A toothed belt runs across the front of a robot's body, right under the slot through which the arm moves. Please design a roof that keeps fingers and dropped screws out of it.

Measure forward from the rear face of the upright motor plate and sideways from the ball screw's axis. The plate is 20 mm thick. Its top edge is flat for 202 mm to each side, 94 mm above the screw, with M6 threads in the middle of its thickness at 102 mm to each side. Beyond the flat, the plate rises into a lifting ear on each side. The belt runs from 45 to 75 mm forward; pulley hub and screw end reach 94 mm. Sideways, looking forward, the belt runs from 73 mm right of the screw to 315 mm left of it, where it wraps the motor's pulley. The slot is at most 158 mm wide to each side. In front, the inside of the housing lies 129 mm forward in the middle and falls back to 119 mm at 200 mm to each side. A rubber lip 2 mm thick is glued to it there, up to 94 mm to each side.

It carries no working load. 60 a year.

A flat roof covers the whole length of the belt. It runs 200 mm to the right of the screw, 42 mm past the slot, and 330 mm to the left, 15 mm past the belt.

A roof that ends at 200 mm on the left too leaves the last 115 mm of the belt and the motor's pulley open, and a hand put through the slot reaches them round its end. So on that side the roof runs on in front of the ear: from 26 mm forward to 107 mm at its outer end. The 6 mm gap to the ear stops a finger, and the head of an M4 cap screw. An arm can still be worked round a roof, so the robot may run only behind a fence whose gate switches stop the drives, and these are locked off before anyone reaches in.

It lies on the motor plate's top edge, covers the plate's full thickness between the ears and reaches 124 mm forward in the middle, 114 mm at its right end and 107 mm at its left. This shallow point follows the housing and keeps about 5 mm from its wall all along, and about 3.5 mm from the rubber lip, while the roof still reaches well past the screw's end at 94 mm.

I laser-cut it from 3 mm S355 sheet. It needs no bends, and the overhang is short enough for flat sheet: about 100 mm forward, and 130 mm past its seat on the left, where 100 N on the outer corner bends the 88 mm wide neck at about 100 MPa, well under the steel's 355. Two 6.6 mm holes take M6 screws from above, so the guard comes off for belt work without touching the drive. Corners are rounded to 6 mm.

CAD program (build123d, mm):

```python
"""Belt guard.

The origin lies on the motor plate's top edge, above the screw's axis and in the middle of the
plate's thickness, 10 mm forward of its rear face. x points right, y forward and z up.
"""

from build123d import *

PLATE = 20
GUARD_T = 3
GUARD_SCREWS = [(-102, 0), (102, 0)]
METRIC = {3: (0.5, 3.4, 5.5, 2.5, 6.5), 4: (0.7, 4.5, 7, 3, 8), 5: (0.8, 5.5, 8.5, 4, 9.5), 6: (1, 6.6, 10, 5, 11), 8: (1.25, 9, 13, 6, 14),
          10: (1.5, 11, 16, 8, 17.5), 12: (1.75, 13.5, 18, 10, 20), 16: (2, 17.5, 24, 14, 26), 20: (2.5, 22, 30, 17, 33)}
HIGH = (Align.CENTER, Align.CENTER, Align.MAX)
CUT = Mode.SUBTRACT


def level(z):
    return Pos(0, 0, z)


def outline(points, radius=0):
    with BuildSketch(mode=Mode.PRIVATE) as sketch:
        turning = sum(a[0] * b[1] - a[1] * b[0] for a, b in zip(points, points[1:] + points[:1]))
        Polygon(*(points if turning > 0 else points[::-1]), align=None)
        if radius:
            fillet(sketch.vertices(), radius)
    return sketch.sketch


def drill(at, points, d, depth):
    with Locations(*[at * Pos(*p) for p in points]):
        Cylinder(d / 2, depth, align=HIGH, mode=CUT)


def clear(at, points, m, depth):
    drill(at, points, METRIC[m][1], depth)


with BuildPart() as part:
    # The left end runs on in front of the plate's lifting ear, over the motor's pulley
    extrude(outline([(-200, -PLATE / 2), (200, -PLATE / 2), (200, 104), (0, 114), (-330, 97), (-330, 16), (-200, 16)], 6), GUARD_T)
    clear(level(GUARD_T), GUARD_SCREWS, 6, GUARD_T)

result = part.part
```
